Needed at 10,000 a year: the small part that grips and seals a 1/8 inch tube (3.175 mm) inside a finger-tight fitting. It stands on the flat end of a threaded stem, which is the datum; that face runs from 4.0 to 7.6 mm in diameter. A nut with an 8 mm bore comes down over it. At 2.8 mm above the datum the bore steps to a 60° cone, 6.5 mm wide at its mouth and narrowing to 3.4 mm. From first touch, a third of a turn lowers the nut by 0.33 mm and presses with about 215 N. The tube must then resist a 10 N tug, and slide again once the nut is slack. Solvent vapour and steam at 121 °C reach it.

The part has to close on the tube within 0.33 mm of travel and let go afterwards. PTFE yields at finger force and resists the solvents; it is turned from rod.

- **Bore:** 3.3 mm, so the tube slides through with 0.125 mm to spare.
- **Nose:** 4 mm across, a wall of only 0.35 mm. Its cone is 25° a side against the nut's 30°, so the nose touches first. The travel closes it by 2 × 0.33 × tan 30° = 0.38 mm, three times the clearance.
- **Length:** 5 mm, which brings the nose to the nut's cone where that is 4 mm wide.
- **Back:** flat and 7.5 mm across, to seal on the stem, with 0.25 mm a side in the nut's bore. A 0.3 mm chamfer breaks the bore's edge there, so that no burr scrapes the tube.

The grip, estimated at 25 N, is to be tested. The back carries 6.8 MPa, so it will creep and need retightening.

CAD program (FreeCAD, mm):

```python
"""Ferrule. z = 0 is the flat back."""

import FreeCAD as App
import Part
from FreeCAD import Vector
from math import radians, tan

EDGE = 0.3  # broken edges and corners
FERRULE_D, FERRULE_L, FERRULE_BORE = 7.5, 5, 3.3  # grips 1/8 inch tube; its flat back seals on the stem's end
NOSE_D, NOSE_ANGLE = 4, 25  # more slender than its seat, so that the nose closes first


def slope(degrees):
    return tan(radians(degrees))


NOSE_L = (FERRULE_D - NOSE_D) / 2 / slope(NOSE_ANGLE)

bore, back = FERRULE_BORE / 2, FERRULE_D / 2
points = [
    Vector(bore + EDGE, 0, 0),
    Vector(back, 0, 0),
    Vector(back, 0, FERRULE_L - NOSE_L),
    Vector(NOSE_D / 2, 0, FERRULE_L),
    Vector(bore, 0, FERRULE_L),
    Vector(bore, 0, EDGE),
]
profile = Part.Face(Part.makePolygon(points + points[:1]))
ferrule = profile.revolve(Vector(0, 0, 0), Vector(0, 0, 1), 360)

result = ferrule
Part.show(result)
```
